We need the piece that holds the rear end of a small motor's rotor and carries the brake behind it. Zero is the housing's seat, positive toward the brake; angles are from the cable side.

The seat is four ribs with M3 threads on a 61 circle at 45°, 135°, 225° and 315°, inside a barrel of 71. A bore of 50.03 leads down from it and must centre your part within hundredths. Windings 45 across reach up to −2. The 17 x 26 x 5 bearing lies from 0 to 5, under a wave spring 1.4 high that pushes it with 33 N. The brake, 48 across, sits at 8 on three M3, 40 circle, at 60°, 180° and 300°, and gives 0.4 N m. Three M3 studs stand on the 61 circle at 30°, 150° and 270°. Leads pass at 0° (two of 3.4, beyond radius 28.5) and at 120° (2.6, from radius 21). Yearly need: 1,500.

The bearing must run true to the housing's bore, so pilot and bearing seat are turned on one piece of 6061-T6; holes and slots are milled afterwards.

The pilot is 50.02 across, 0.01 under its bore, and 2.2 long. It is a ring with a 46 bore, because the windings come up inside it. The plate is 68 across and 4 thick, with a 48 boss that rises to 8 for the brake.

The bearing seat is 26.015, slightly loose, so that the spring can push the outer ring along. Above it a 1.6 lip with a 20 hole backs the spring. The brake's threads run through the full 8 and the studs' through 4. Two slots open to the rim, 16 and 9 wide, so that the leads can be laid in sideways.

The model, in FreeCAD:

```python
"""Small bearing plate. The housing's seat, the brief's zero, lies at z = 7 here; z points toward the brake and x toward the cable side."""

import math
import FreeCAD as App
import Part
from FreeCAD import Vector

CLEAR = {2.5: 2.9, 3: 3.4, 4: 4.5, 6: 6.6, 8: 9, 10: 11}
LEAD = 0.5  # lead-in chamfer
SLIP = 0.03
TRUE = 0.01  # play of the pilots that keep rotor and encoder in line
TIGHT = 0.015
RIBS = (45, 135, 225, 315)
BRAKE_SCREWS = (60, 180, 300)
MOTOR_LEAD = 120
LEGS = (30, 150, 270)  # the encoder plate stands on these

d = 78  # housing
wall = 3.5
post_r = 30.5
rear = (17, 26, 5)  # bore, outside, width
wave_h = 1.4
stator_d = 50
stator_bore = 35
plate_z = 7  # seat of the bearing plate
plate_t = 4
rib_r = 30.5
brake_d = 48
brake_pcd = 40

inside = d - 2 * wall
sleeve_d = stator_d + 2 * wall
plate_d = inside - 3
plate_top = plate_z + plate_t
brake_z = plate_top + 4

Z = Vector(0, 0, 1)


def polar(r, angle, z=0):
    return Vector(r * math.cos(math.radians(angle)), r * math.sin(math.radians(angle)), z)


def chamfered(corners):
    """A section's corners (diameter, z[, chamfer]) as points in the XZ plane."""
    plain, points = [Vector(c[0] / 2, 0, c[1]) for c in corners], []
    for k, (corner, at) in enumerate(zip(corners, plain)):
        beside = (plain[k - 1], plain[(k + 1) % len(plain)])
        points += [at + (p - at).normalize() * corner[2] for p in beside] if len(corner) > 2 else [at]
    return points


def turned(corners):
    """The solid of revolution of a section."""
    points = chamfered(corners)
    face = Part.Face(Part.makePolygon(points + [points[0]]))
    return face.revolve(Vector(0, 0, 0), Z, 360)


def bored(dia, r, angles):
    """Through holes on a bolt circle."""
    return [Part.makeCylinder(dia / 2, brake_z - plate_z + 2, polar(r, a, plate_z - 1)) for a in angles]


def notch(angle, inner, wide, z, high):
    """A round-ended slot from the rim inward."""
    half, outer = wide / 2, inner + 60
    start, end = Vector(inner + half, -half, z), Vector(inner + half, half, z)
    arc = Part.Arc(start, Vector(inner, 0, z), end).toShape()
    sides = Part.makePolygon([end, Vector(outer, half, z), Vector(outer, -half, z), start])
    slot = Part.Face(Part.Wire([arc] + sides.Edges)).extrude(Vector(0, 0, high))
    return slot.rotated(Vector(0, 0, 0), Z, angle)


pilot, pilot_d, spring_top = plate_z - 2.2, stator_d + SLIP - TRUE, plate_z + rear[2] + wave_h
bearing_plate_section = [
    (stator_d - 4, pilot),
    (pilot_d, pilot, LEAD),
    (pilot_d, plate_z),
    (plate_d, plate_z, 0.3),
    (plate_d, plate_top, 0.3),
    (brake_d, plate_top),
    (brake_d, brake_z, 0.3),
    (rear[1] - 6, brake_z, 0.3),
    (rear[1] - 6, spring_top),
    (rear[1] + TIGHT, spring_top),
    (rear[1] + TIGHT, plate_z, LEAD),
    (stator_d - 4, plate_z),
]

# Ways for the harness and the motor lead: angle, inner end, width
plate_notches = [(0, sleeve_d / 2 - 1, 16), (MOTOR_LEAD, stator_bore / 2 + 2, 9)]

# the seam of the turned faces falls into the motor lead's notch
plate = turned(bearing_plate_section).rotated(Vector(0, 0, 0), Z, MOTOR_LEAD)

cutters = [notch(*way, plate_z - 3, 20) for way in plate_notches]
cutters += bored(CLEAR[3], rib_r, RIBS)
cutters += bored(3, post_r, LEGS)
cutters += bored(3, brake_pcd / 2, BRAKE_SCREWS)
for cutter in cutters:
    plate = plate.cut(cutter)

result = plate
Part.show(result)
```
